Eight upright posts join the upper frame of an underwater vehicle to its skid. Each needs a foot that can be unbolted, so that the frame lifts off.

Origin: the post's axis, level with the top of the skid rail; x runs along the rail. The post is titanium grade 2 tube, 48.3 mm outside, and ends 15 mm above the rail. The rail is painted aluminium, 60 mm wide and 70 deep, with sleeved holes for M12 bolts at x = 100 and 145. At the four end posts it begins only at x = 70. Up to there the foot lies on the skid's corner post, an upright aluminium box of 60 × 100 mm with 5 mm walls, level with the rail and open at the top. The deck plate beside it is cut back from x = −35 to 175, and 5 mm clear of the rail's inner edge.

In air the post presses down with up to 9 kN. In water the floats above pull the frame up, with 1.8 kN at each post. Salt water throughout. We need eight a year.

Pushing down is easy. At the four middle posts the foot lies flat on the rail. At the four end posts it bridges the corner post's opening, 50 mm across. Even with all 9 kN in the middle of that gap, it bends with 9 kN × 50 mm / 4 = 113 N m, and a strip as wide as the post, 48.3 mm, sees about 62 MPa. The upward pull sets the thickness, because both bolts stand to one side.

At the first bolt the foot bends with 1.8 kN × 100 mm = 180 N m. Across the hole 46.5 mm of the 60 mm width is left. At 15 mm thick that is 1,744 mm³, so about 103 MPa against 275 for titanium grade 2. An 8 mm bar would reach 363 MPa and stay bent.

The metal follows from the post: titanium can be welded only to titanium. In salt water it makes aluminium corrode wherever the rail's paint is damaged, so the foot is painted too, underside included, once it is welded to the post.

The foot is flat bar, 60 mm wide like the rail, sawn to 200 mm. It runs from 30 mm behind the post's axis, which leaves room for the weld all round, to 25 mm past the second bolt. Two 13.5 mm holes are drilled. All eight are alike and can be turned to face either way.

The part in FreeCAD (millimetres):

```python
"""Post foot."""

import FreeCAD as App
import Part
from FreeCAD import Vector

CLEAR = {3: 3.4, 4: 4.5, 5: 5.5, 6: 6.6, 8: 9, 10: 11, 12: 13.5, 16: 17.5}
RAIL_BOX = (60, 70, 5)
FOOT_T = 15
FOOT_BOLTS = (100, 145)
FOOT_ENDS = (-30, FOOT_BOLTS[1] + 25)

foot = Part.makeBox(
    FOOT_ENDS[1] - FOOT_ENDS[0], RAIL_BOX[0], FOOT_T,
    Vector(FOOT_ENDS[0], -RAIL_BOX[0] / 2, 0),
)
holes = [Part.makeCylinder(CLEAR[12] / 2, FOOT_T, Vector(x, 0, 0)) for x in FOOT_BOLTS]
foot = foot.cut(holes)

result = foot
Part.show(result)
```
